A handle's crank pin moves this pawl, which pushes a toothed rim round. Datum: the rim's centre, y upward; heights are from the housing wall.
- Rim: 80 mm radius, 0.05 to 6.25 mm high; teeth 1.5° apart, 1.25 mm deep, flanks 18° and ramps 50° off the radius. Push: 6.5 kN, upward.
- Pin: 4.46 mm, rising from (−89.5, −11.3) to (−88.7, −5.7); load brings it to 88.2 mm from the centre.
- Two plates, 3.2 mm apart about height 3.75, carry the pin; they reach 6 mm past it toward the rim and up to 11 mm above it.
- At the pin's lowest point, a 7.52 mm post at (−86.5, −20.5) must tip the pawl off the rim.
- Each stroke must turn the rim two teeth and about 0.5° over, so that a holding pawl drops in behind a tooth before the handle shuts.
- When the rim is swung away, the wall must keep the pawl in place: it has a slot at (−85.7, 4.4), 6.35 mm wide, 11.35 mm high and 2.3 mm deep.
- A spring leg, 6.9 mm up, presses the pawl in.
- 10,000 a year.

Teeth, a peg and two thicknesses in one small hard piece suit metal injection moulding: 42CrMo4, hardened to 54 HRC, with only the eye ground.

The eye is 3 mm thick, to fit between the plates, and bears on the pin with 6.8 kN / (3 × 4.5 mm²) = 500 MPa. Beyond the plates' reach the nose widens to 6.1 mm, nearly the rim's width.

Three teeth share the push, placed for the loaded distance of 88.2 mm. Their 18° flanks send the force past the pin on the side that draws the pawl in. The ramps between them are steeper than the rim's, 42°, which leaves room for 0.25 mm root radii. The top flank is eased by 1°.

A spur below the eye lands on the post and tips the teeth clear. A 2.5 mm peg does two jobs: its back end runs 1.85 mm deep in the wall's slot, and its front end takes the spring's leg.

The part in CadQuery (millimetres):

```python
"""Drive pawl.

The origin is the centre of the eye, 3.75 above the wall; x points to the rim's centre, z away from the wall.
"""

from math import asin, atan2, cos, degrees, radians, sin, tan
import cadquery as cq


def polar(radius, angle):
    return cq.Vector(radius * cos(radians(angle)), radius * sin(radians(angle)))


def bearing(v):
    return degrees(atan2(v.y, v.x))


PRESS = 0.02
RIM_R = 80
TEETH_W = 6.2
PITCH = 1.5
TOOTH_H = 1.25
FLANK = 18
RAMP = 50
SEAT_D = 7.5
SLEEVE_D = SEAT_D + PRESS
CHEEK_T, CHEEK_GAP = 2, 3.2
HANDLE_T = 2 * CHEEK_T + CHEEK_GAP
CRANK_D = 4.5
CRANK_BOSS = 6
KICK = polar(CRANK_BOSS + SLEEVE_D / 2, -72)
PAWL_RHO, PAWL_EYE, PAWL_T, PAWL_OPEN = 88.2, 4, 3, 8.3  # the teeth fit best in the short stroke under load, which draws pin and rim 0.7 together
PAWL_TEETH, PAWL_LEAD, NOSE_W = 3, 9.3, TEETH_W - 0.1  # its lead lets the holding pawl drop in before the handle shuts, also under load
PAWL_RAMP, PAWL_ROUND, PAWL_EASE = 42, 0.25, 1  # steep ramps leave room for round roots; the top flank is eased, as it bears first in a full stroke
SPUR_ANGLE = bearing(KICK) - PAWL_OPEN + degrees(asin((PAWL_EYE + SLEEVE_D / 2) / KICK.Length))
SPUR = [polar(x, SPUR_ANGLE) + polar(PAWL_EYE, SPUR_ANGLE - 90) for x in (0, 8)]
PAWL = [(SPUR[0].x, SPUR[0].y, 0), (SPUR[1].x, SPUR[1].y, 1), (7.1, 0, 10), (8.9, 10.5, 0), (13, 10.5, 0), (13, 17.5, 0), (7, 17.5, 3), (3.3, 13, 4), (-3.3, 2.2, 0)]
PAWL_NOSE = [(0, 19, 0), (0, 16.5, 0), (7.5, 5.5, 0), (14, 5.5, 0), (14, 19, 0)]  # nearly as wide as the rim's teeth, clear of the plates
PAWL_PEG = (5.1, 12)
PEG_D = 2.5
PEG_L = 2
OUT = HANDLE_T / 2


def outline(corners, z=0):
    """A closed wire at height z from corners (x, y, radius), the first of them sharp."""
    points = [cq.Vector(x, y) for x, y, _ in corners]
    wire = cq.Workplane("XY", origin=(0, 0, z)).moveTo(points[0].x, points[0].y)
    for i in range(1, len(corners)):
        corner, radius = points[i], corners[i][2]
        if not radius:
            wire = wire.lineTo(corner.x, corner.y)
            continue
        back = (points[i - 1] - corner).normalized()
        ahead = (points[(i + 1) % len(points)] - corner).normalized()
        half = back.getAngle(ahead) / 2
        start = corner + back * (radius / tan(half))
        middle = corner + (back + ahead).normalized() * (radius / sin(half) - radius)
        end = corner + ahead * (radius / tan(half))
        wire = wire.lineTo(start.x, start.y).threePointArc((middle.x, middle.y), (end.x, end.y))
    return wire.close()


def drive_gaps():
    """What is cut away round the drive pawl's teeth, about the rim's centre."""
    tip_r, depth = RIM_R - TOOTH_H, radians(PITCH) * RIM_R / (tan(radians(FLANK)) + tan(radians(PAWL_RAMP)))
    tips = [180 - PAWL_LEAD - k * PITCH for k in range(PAWL_TEETH)]
    corners = [(70, 180, 0), (RIM_R + 0.3, tips[0] + 4 * PITCH, 0), (RIM_R, tips[0] + degrees(TOOTH_H * tan(radians(RAMP)) / RIM_R), 0)]
    for tip in tips:
        flank, root = (FLANK - PAWL_EASE, 0) if tip == tips[-1] else (FLANK, PAWL_ROUND)
        corners += [(tip_r, tip, PAWL_ROUND), (tip_r + depth, tip - degrees(depth * tan(radians(flank)) / RIM_R), root)]
    corners.append((70, tips[-1] - 3 * PITCH, 0))
    return outline([(polar(r, a).x, polar(r, a).y, round_) for r, a, round_ in corners]).extrude(HANDLE_T, both=True)


def peg():
    """Runs in the wall at its back end, and takes a leg of the pawl spring at its front end."""
    return cq.Workplane("XY", origin=(0, 0, -OUT - PEG_L)).circle(PEG_D / 2).extrude(HANDLE_T + PEG_L)


nose = (
    outline(PAWL, -OUT)
    .extrude(NOSE_W)
    .intersect(outline(PAWL_NOSE, -OUT).extrude(NOSE_W))
)

pawl = (
    outline(PAWL)
    .extrude(PAWL_T / 2, both=True)
    .union(cq.Workplane("XY").circle(PAWL_EYE).extrude(PAWL_T / 2, both=True))
    .union(nose)
    .cut(cq.Workplane("XY").circle(CRANK_D / 2).extrude(PAWL_T, both=True))
    .cut(drive_gaps().translate((PAWL_RHO, 0, 0)))
    .union(peg().translate((*PAWL_PEG, 0)))
)

result = pawl
```
